A hand valve on a vacuum line closes when a steel stem is screwed down on this seat. Heights are in mm from the floor of the valve body's bore.

- The bore is 14, but only 13.75 over the lowest 0.6. In its floor is a hole of 10, about 2 long, which opens below into a wider port.
- The stem's flat end, 11 across, closes at a height of 3. A cone on it, 8 at its base, dips into the seat's opening.
- The open passage must be 8 or more.
- A hand turns the stem's M10 screw with 0.6 N·m, at most 3 N·m. That presses with about 3 / (0.2 × 0.010) = 1.5 kN.
- The atmosphere may stand below the seat with vacuum above it. The seat must then stay in place.
- Water and alcohol vapour pass through it.
- Two valves per oven: 1,200 seats a year.

The seat should give a little under a steel stem, yet not creep away under 1.5 kN. On the ring between 8 and 11 mm that force makes 1,500 / 45 mm² = 33 MPa, which PEEK bears. It also resists water and alcohol.

The disc is 14.08 mm across, so it presses into the 14 mm bore and seals there. Its lowest millimetre is a pilot of 13.55 mm, which passes the narrower foot of the bore and starts the disc straight.

From below, air can push with 0.1 × 154 mm² = 15 N. A barb holds the seat against that. A 9.9 mm neck goes through the hole in the floor, and a 10.3 mm barb snaps out behind it. The barb has to shrink by only 3% on its way through. All faces are round, so the seat is turned from rod, the sealing face first.

The part in OpenSCAD (millimetres):

```openscad
// Valve seat. The floor of the valve body's bore lies at z = -61, and the stem comes down from above.

$fn = 96;

LEAD_IN = 0.5;
TUBE_D = 10;
TUBE_WALL = 1;
BORE = TUBE_D - 2 * TUBE_WALL;
VALVE_BORE = 14;
VALVE_SEAT = 58;
SEAT_T = 3;
ORIFICE = 10;
ORIFICE_L = 2.1;
BARB = 10.3;
BARB_L = 1.4;
VALVE_FLOOR = -VALVE_SEAT - SEAT_T;
VALVE_DRILL = VALVE_BORE - 0.25;
SEAT_NECK = ORIFICE - 0.1;
SEAT_PILOT = VALVE_DRILL - 0.2;

// A body of revolution about z, from its half section as [radius, z].
module turned(points) {
    rotate_extrude()
        polygon(points);
}

module seat() {
    r = (VALVE_BORE + 0.08) / 2;
    neck = SEAT_NECK / 2;
    barb = BARB / 2;
    catch = VALVE_FLOOR - ORIFICE_L;
    tip = catch - BARB_L;
    pilot = SEAT_PILOT / 2;

    turned([
        [BORE / 2, tip],
        [barb - LEAD_IN, tip],
        [barb, tip + LEAD_IN],
        [barb, catch],
        [neck, catch],
        [neck, VALVE_FLOOR],
        [pilot, VALVE_FLOOR],
        [pilot, VALVE_FLOOR + 1],
        [r, VALVE_FLOOR + 1],
        [r, -VALVE_SEAT],
        [BORE / 2, -VALVE_SEAT]
    ]);
}

seat();
```
